When a floor robot touches something, its bumper gives by 4 mm; on each side one of these parts pushes it out again and works a microswitch. The part turns on an upright 4.4 mm post, with 3.3 mm of height between the seat and a washer. Measured from the post's axis, a round tower of the bumper, 9.6 mm thick, has its rear face 2.5 mm ahead and 32 mm outward and moves straight back; the switch's blade lies 14 mm outward and 2.8 mm behind, and must be free at rest; an extension spring pulls rearward 12 mm inward, with 3.3 N at rest and 3.8 N at full travel. The two sides are mirrored, house dust gets in, and 200,000 are needed a year.

A straight bar does the whole job. It is 5 mm wide, so its front edge lies on the tower 2.5 mm ahead of the post while its back stays about 0.3 mm off the blade. A 4 mm push turns it by 7°, and its back then moves 1.8 mm at the blade.

The spring's 3.3 N becomes 3.3 × 12 ÷ 32 = 1.2 N at the bumper. At most 46 N·mm bends the bar. On a 3 × 5 mm section that is under 4 MPa.

Acetal runs dry on the post and slides on the tower without grease. The piece is a flat 3 mm injection moulding without slides. The bore is 4.7 mm in a 7.8 mm hub, and a 1.8 mm hole takes the spring's hook.

The bar is symmetrical about its length, so the same piece, turned round, fits the other side. The nose's straight edge runs 6 mm past the point of contact, so the tower stays on it as it swings.

The model, in CadQuery:

```python
"""Bumper lever."""

import cadquery as cq

LEVER_T = 3
LEVER_W = 5
LEVER_NOSE = 38
LEVER_TAIL = 12
LEVER_POST_D = 4.4


def make_bumper_lever():
    """About its post: the nose on +y lies on the bumper, the spring hooks into the tail."""
    lever = (
        cq.Workplane("XY")
        .center(0, (LEVER_NOSE - LEVER_TAIL) / 2)
        .slot2D(LEVER_NOSE + LEVER_TAIL + LEVER_W, LEVER_W, 90)
        .extrude(LEVER_T)
    )
    boss = cq.Workplane("XY").circle((LEVER_POST_D + 3.4) / 2).extrude(LEVER_T)
    return (
        lever.union(boss)
        .faces(">Z")
        .workplane(origin=(0, 0, LEVER_T))
        .hole(LEVER_POST_D + 0.3)
        .pushPoints([(0, -LEVER_TAIL)])
        .hole(1.8)
    )


result = make_bumper_lever()
```
